On each of two travelling heads, the left wall of the electrics box also carries a vacuum switch bracket and one leg of an air regulator's hoop. Take the origin at the wall's lower front corner, y to the rear, z up. M3 screws pass inward through it into a shelf at (27, 11) and into a motor plate at (52, 129). From outside, M3 screws hold the bracket at (20, 48) and (20, 103), and the hoop at (6, 146) and (17, 146). Wires and tubes pass at (50, 43) and (50, 92), through grommets for 14 mm holes. The roof's underside is at z = 157.5, with an M3 screw 11 mm inside the wall's outer face at y = 62. The back cover's inner face is at y = 105.5. The parts on it weigh about 0.3 kg and travel at 800 mm/s; 400 walls a year.

The wall needs threads in its side and its top but bears little, so thin sheet with clinch nuts does it. I use 1.5 mm DC01, laser cut and folded once, then powder coated.

Shelf and motor plate hold the wall at two points, through plain 3.4 mm holes. Bracket and hoop screw into four M3 clinch nuts, pressed in from inside. They can be taken off without opening the box.

The top is folded inward as an 18 mm flange that carries the roof, and the roof's screw has a nut of its own there. The flange also stiffens the wall's upper edge, where the hoop pulls.

The flange stops 2.5 mm short of the back cover and clears the inside of that cover's fold. Below it, the wall runs on to 0.3 mm from the cover, so the box closes. Both 14 mm holes are cut with the outline.

The model, in build123d:

```python
"""Left head side. Drawn in place: x from the head's middle, y from the bridge's middle, z from the bench.
The brief's origin, the wall's lower front corner, is at (-47, -112, 552) here; y and z run the same way."""

import math
from functools import cache
from build123d import *

def grid(us, vs):
    return [(u, v) for u in us for v in vs]


def row(first, pitch, count):
    return [first + pitch * k for k in range(count)]


def both(half, middle=0):
    return (middle - half, middle + half)


CLEAR = {3: 3.4, 4: 4.5, 5: 5.5, 8: 9, 10: 11}
NUT_HOLE = {3: 4.2, 4: 5.4, 5: 6.4}  # for clinch nuts and standoffs
THIN = 1.5
THICK = 2
SMALL_GROMMET = 14
BASE_X, BASE_Y, BASE_Z = 390, 480, 38
DECK_Z, DECK_T = 158, 10
PAN_TOP = DECK_Z - DECK_T
PAN_FLOOR = BASE_Z + THICK
DECK_SCREWS = grid(both(374), (-440, -170, 170, 440))
END_SCREWS = grid([-466], (62, 124))
HATCHES = grid(both(220), [93])
HATCH_SCREWS = grid(both(115), both(23))
CONSOLE_SCREWS = grid(both(345), (56, 116))
INLET_AT = (-290, 98)
MODULES = {"Stepper drive": (102, 76, 34), "Motor supply": (215, 115, 50), "Logic supply": (159, 97, 30), "Mains filter": (64, 50, 30),
           "Safety relay": (99, 45, 52), "Contactor": (58, 45, 50), "Terminal block": (90, 26, 20), "Air manifold": (36, 20, 20),
           "DC fuses": (54, 26, 30), "Earth bar": (90, 12, 12), "Braking clamp": (70, 50, 30),
           "Servo supply": (112, 82, 30), "Servo drive": (112, 76, 34), "Vacuum valve": (20, 24, 60), "Head terminals": (16, 30, 30)}
EAR = 5
TRAY_X, TRAY_Y, TRAY_LAP, TRAY_Z = 293, 288, 18, BASE_Z  # the tray closes an opening in the pan from below
TRAY_SCREWS = grid(both(TRAY_X + TRAY_LAP / 2), row(-240, 240, 3)) + grid(row(-200, 200, 3), both(TRAY_Y + TRAY_LAP / 2))
ON_TRAY = {"Stepper drive": grid([-215], row(-240, 96, 6)), "Motor supply": [(160, 90)], "Logic supply": [(195, -70)], "Mains filter": [(230, 250)],
           "Safety relay": [(200, -250)], "Contactor": [(200, -180)], "Terminal block": [(90, 250), (-50, 90)], "Air manifold": [(-50, 0)],
           "DC fuses": [(250, -138)], "Earth bar": [(215, 195)], "Braking clamp": [(-50, 180)]}
BEAM_Z = 460
BEAM_HALF = 60
BRIDGE_TOP = BEAM_Z + BEAM_HALF + THIN
X_PARK = -300
X_CHAIN_Y, X_CHAIN = -25, {"high": 23, "wide": 40, "pitch": 30, "radius": 56, "bend": 67, "fixed": -240, "moving": -252}
CHAIN_LIFT = 0.5
CHAIN_SCREW = 6
Z_BACK = -112
HEAD_TOP = 711
BOX_X, BOX_REAR, BOX_Z = 47, -5, 552
BOX_SCREWS = grid(both(29), [563])
BOX_SIDE_SCREW = [(-60, 681)]
SHELF_SIDE_SCREW, ROOF_SCREWS = [(-85, 563)], grid(both(36), [-50])
ON_SHELF = {"Vacuum valve": [(-21, -26)], "Head terminals": [(22, -27)]}
SWITCH_WAY_Y, ROOF_WAY = -62, (0, -25)
X_ARM_SCREWS, SWITCH_ARM_SCREWS, HOOP_SCREWS = grid(both(10, X_CHAIN_Y), (594, 613)), grid([-92], (600, 655)), grid((-95, -106), [698])
VACUUM_SWITCH_AT, VACUUM_FILTER_AT = (-68, 644), (-68, 595)
CASE_X = 58
CASE_FRONT = -266
CASE_FACE = -186
CASE_REAR = -58
CASE_FLOOR = 215
CASE_STEP = 279
CASE_T = 6
CASE_SCREWS = {"floor": grid((-212, -85), [CASE_FLOOR + CASE_T / 2]), "rear": grid([CASE_REAR - CASE_T / 2], (235, 340)),
               "face": grid([CASE_FACE + CASE_T / 2], (245, 340)), "front": grid([CASE_FRONT + CASE_T / 2], [239]),
               "nose": grid((-245, -205), [CASE_STEP - 5]), "guard": grid([-128], (300, 324))}
CONTROLLER_X = 118
CONTROLLER_Z = (10, 247)
CONTROLLER_IN = CONTROLLER_X - THIN
CONTROLLER_SCREWS = {"front": grid([14], (40, 232)), "lid": grid((46, 150), [232]), "floor": grid((46, 150), [22]), "rear": grid([182], [130])}
CONTROLLER_FEET = grid(both(104), (18, 177))
IN_CONTROLLER = {"Servo supply": [(-48, 105)], "Servo drive": [(48, 105)]}
WAY = {"+X": Vector(1, 0, 0), "-X": Vector(-1, 0, 0), "+Y": Vector(0, 1, 0), "-Y": Vector(0, -1, 0), "+Z": Vector(0, 0, 1), "-Z": Vector(0, 0, -1)}
CUT = Mode.SUBTRACT
HANGING = (Align.CENTER, Align.CENTER, Align.MAX)
MIDDLE = [(0, 0)]
TURNED = Rot(0, 0, 180)


def plane(axis, level):
    """The sketch plane across an axis; its coordinates are the other two, in the order x, y, z."""
    return {"X": Plane.YZ.offset(level), "Y": Plane.XZ.offset(-level), "Z": Plane.XY.offset(level)}[axis]


def seats(side, level, spots):
    """Places on a face that looks toward side, with z pointing out of it: for holes, and for the screws in them."""
    return [Location(Plane(plane(side[1], level).from_local_coords(spot), z_dir=WAY[side])) for spot in spots]


def either_side(half, spots):
    return seats("-X", -half, spots) + seats("+X", half, spots)


def within(frames, places):
    return [frame * place for frame in frames for place in places]


def shifted(spots, centre):
    return [(u + centre[0], v + centre[1]) for u, v in spots]


def prism(sketch, axis, span, mode):
    extrude(plane(axis, min(span)) * sketch, amount=abs(span[1] - span[0]), dir=WAY["+" + axis], mode=mode)


def pad(x, y, z, r=0, axis="Z", mode=Mode.ADD):
    """A rectangle, rounded by r, extruded along the axis."""
    u, v, span = {"X": (y, z, x), "Y": (x, z, y), "Z": (x, y, z)}[axis]
    with BuildSketch() as sketch, Locations((sum(u) / 2, sum(v) / 2)):
        size = abs(u[1] - u[0]), abs(v[1] - v[0])
        RectangleRounded(*size, r) if r else Rectangle(*size)
    prism(sketch.sketch, axis, span, mode)


def rounds(axis, span, d, spots=MIDDLE, mode=Mode.ADD):
    with BuildSketch() as sketch, Locations(*spots):
        Circle(d / 2)
    prism(sketch.sketch, axis, span, mode)


def profile(axis, span, corners, mode=Mode.ADD):
    """A polygon of (u, v) or (u, v, radius), extruded along the axis."""
    with BuildSketch() as sketch:
        Polygon(*[corner[:2] for corner in corners], align=None)
        for u, v, r in (corner for corner in corners if len(corner) == 3):
            fillet(sketch.vertices().sort_by_distance((u, v, 0))[0], r)
    prism(sketch.sketch, axis, span, mode)


def beside(path, distance):
    """The path moved to its left."""
    ways = [(Vector(b) - Vector(a)).normalized() for a, b in zip(path, path[1:])]
    normals = [Vector(-way.Y, way.X) for way in ways]
    mitres = [(a + b) / (1 + a.dot(b)) for a, b in zip(normals[:1] + normals, normals + normals[-1:])]
    return [(u + m.X * distance, v + m.Y * distance) for (u, v), m in zip(path, mitres)]


def folded(axis, span, path, t):
    """A strip of sheet, t thick to the left of the path, with an inside radius of t at each fold."""
    inner = beside(path, t)
    left = [(Vector(b) - Vector(a)).cross(Vector(c) - Vector(b)).Z > 0 for a, b, c in zip(path, path[1:], path[2:])]
    face = [path[0], *[(*p, 2 * t if turn else t) for p, turn in zip(path[1:], left)], path[-1]]
    back = [inner[0], *[(*p, t if turn else 2 * t) for p, turn in zip(inner[1:], left)], inner[-1]]
    profile(axis, span, face + back[::-1])


def drill(places, d, depth):
    with Locations(*places):
        Cylinder(d / 2, depth, align=HANGING, mode=CUT)


def ears(name):
    return grid(both(MODULES[name][0] / 2 + EAR), [0])


def module_screws(table, level, turn=0):
    return [seat for name, spots in table.items() for seat in within([Pos(*spot, level) * Rot(0, 0, turn) for spot in spots], seats("+Z", 0, ears(name)))]


def chain_screws(chain, end):
    return grid([chain[end] + math.copysign(12, chain["bend"] - chain[end])], both(CHAIN_SCREW))


def chain_top(chain):
    return CHAIN_LIFT + chain["high"] + 2 * chain["radius"]


BOX_WAYS = seats("-X", -BOX_X, grid([SWITCH_WAY_Y], (VACUUM_SWITCH_AT[1], VACUUM_FILTER_AT[1]))) + seats("+Z", HEAD_TOP, [ROOF_WAY])
X_CHAIN_TOP = BRIDGE_TOP + chain_top(X_CHAIN)
X_ARM_TOP = X_CHAIN_TOP - X_CHAIN["high"] - CHAIN_LIFT
CONTROLLER_BED = CONTROLLER_Z[0] + THIN
EARTH_STUDS = {"Base pan": [Pos(345, 330, PAN_FLOOR) * TURNED, Pos(345, 260, PAN_FLOOR) * Rot(0, 0, -90)], "Console": [Pos(-290, -512, BASE_Z + THIN)],
               **{name: [Pos(x, THICK - BASE_Y, 60) * Rot(-90, 0, 0) * Rot(0, 0, -90)] for name, x in (("Rear panel", -235), ("Front panel", -200))},
               "Deck": [Pos(290, 300, PAN_TOP) * Rot(180, 0, 0) * TURNED],
               "Controller chassis": [Pos(-40, 22, CONTROLLER_BED) * TURNED]}
HATCH_SPOTS = [spot for hatch in HATCHES for spot in shifted(HATCH_SCREWS, hatch)]
SHEET_NUTS = {
    "Base pan": (THICK, {5: seats("+Z", PAN_TOP, DECK_SCREWS), 4: either_side(BASE_X, END_SCREWS + [(-y, z) for y, z in END_SCREWS] + HATCH_SPOTS)
                         + seats("-Z", BASE_Z, TRAY_SCREWS) + EARTH_STUDS["Base pan"]}),
    "Rear panel": (THICK, {3: seats("-Y", -BASE_Y, shifted(grid(both(20), [0]), INLET_AT)), 4: EARTH_STUDS["Rear panel"]}),
    "Front panel": (THICK, {4: EARTH_STUDS["Front panel"]}),
    "Console": (THIN, {4: EARTH_STUDS["Console"]}),
    "Left console end": (THICK, {4: seats("+Y", -BASE_Y, CONSOLE_SCREWS[:2])}),
    "Right console end": (THICK, {4: seats("+Y", -BASE_Y, CONSOLE_SCREWS[2:])}),
    "Electrics tray": (THICK, {3: module_screws(ON_TRAY, TRAY_Z)}),
    "Head shelf": (THICK, {3: seats("+Y", BOX_REAR - THIN, BOX_SCREWS) + either_side(BOX_X - THIN, SHELF_SIDE_SCREW) + module_screws(ON_SHELF, BOX_Z + THICK)}),
    "Left head side": (THIN, {3: seats("-X", -BOX_X, SWITCH_ARM_SCREWS + HOOP_SCREWS) + seats("+Z", HEAD_TOP - THIN, ROOF_SCREWS[:1])}),
    "Right head side": (THIN, {3: seats("+X", BOX_X, X_ARM_SCREWS + HOOP_SCREWS) + seats("+Z", HEAD_TOP - THIN, ROOF_SCREWS[1:])}),
    "X chain bracket": (THIN, {3: seats("+Z", X_ARM_TOP, shifted(chain_screws(X_CHAIN, "moving"), (-X_PARK, X_CHAIN_Y)))}),
    "Drum guard": (THIN, {3: either_side(CASE_X, CASE_SCREWS["guard"])}),
    "Controller front": (THIN, {3: either_side(CONTROLLER_IN, CONTROLLER_SCREWS["front"])}),
    "Controller lid": (THIN, {3: either_side(CONTROLLER_IN, CONTROLLER_SCREWS["lid"])}),
    "Controller chassis": (THIN, {3: either_side(CONTROLLER_IN, CONTROLLER_SCREWS["floor"] + CONTROLLER_SCREWS["rear"]) + seats("-Z", CONTROLLER_Z[0], CONTROLLER_FEET)
                                  + module_screws(IN_CONTROLLER, CONTROLLER_BED, 90), 4: EARTH_STUDS["Controller chassis"]}),
}


def nut_holes(name):
    t, sizes = SHEET_NUTS[name]
    for d, places in sizes.items():
        drill(places, NUT_HOLE[d], t)


def head_side(side):
    x, top = side * BOX_X, HEAD_TOP - THIN
    folded("Y", (Z_BACK, BOX_REAR - 4), [(x, BOX_Z), (x, top), (x - side * 18, top)][::side], THIN)
    pad((x - side * THIN, x), (Z_BACK, BOX_REAR - THIN - 0.3), (BOX_Z, top - 4))
    rounds("X", both(THIN, x), CLEAR[3], BOX_SIDE_SCREW + SHELF_SIDE_SCREW, CUT)


@cache
def make_left_head_side():
    with BuildPart() as side:
        head_side(-1)
        drill(BOX_WAYS[:-1], SMALL_GROMMET, THIN)
        nut_holes("Left head side")
    return side.part


result = make_left_head_side()
```
